- Top of a wall-hung control cabinet on a welding machine.
- The cabinet's body is a folded sheet 560 mm wide and 277 deep outside, with outer corners of 4 mm radius. The roof is welded on its upper edge.
- A narrow sill above the door opening is welded to its underside at the front.
- Two M10 eyes lift the complete cabinet, about 45 kg with its switchgear. They must stand wide apart and balance it front to back.
- Dust, spatter and the odd drip from above.
- Twelve a year, powder-coated with the cabinet.

A flat sheet laid on the folded body keeps drips off the seam better than one set inside it, so the roof takes the full outline: 560 × 277, with the same 4 mm corners. DC01 welds and coats well, and at twelve a year laser cutting needs no tool.

The lifting eyes settle the thickness. Each pulls with about 220 N on a small spot, so I use 3 mm sheet and put the eyes near the ends, 40 mm from the side walls that carry the pull down. They stand 480 apart, in the middle of the depth. Two 11 mm holes take their shanks, with nuts beneath. There are no other openings.

The part in FreeCAD (millimetres):

```python
"""Cabinet roof."""

import FreeCAD as App
import Part
from FreeCAD import Vector

CLEAR = {3: 3.4, 4: 4.5, 5: 5.5, 6: 6.6, 8: 9, 10: 11, 12: 13.5, 16: 17.5, 20: 22, 24: 26}  # ISO 273
CAB_W = 560
CAB_D = 277
SHEET_R = 4
CAB_END_T = 3
CAB_EYES = [(s * 240, CAB_D / 2) for s in (1, -1)]  # across the width from its middle, and out from the cabinet's back


def cabinet_end(*holes):
    plate = Part.makeBox(CAB_W, CAB_D, CAB_END_T, Vector(-CAB_W / 2, 0, 0))
    corners = [e for e in plate.Edges if abs(e.Length - CAB_END_T) < 1e-6]
    plate = plate.makeFillet(SHEET_R, corners)
    for d, spots in holes:
        for x, y in spots:
            plate = plate.cut(Part.makeCylinder(d / 2, CAB_END_T + 2, Vector(x, y, -1)))
    return plate


result = cabinet_end((CLEAR[10], CAB_EYES))
Part.show(result)
```
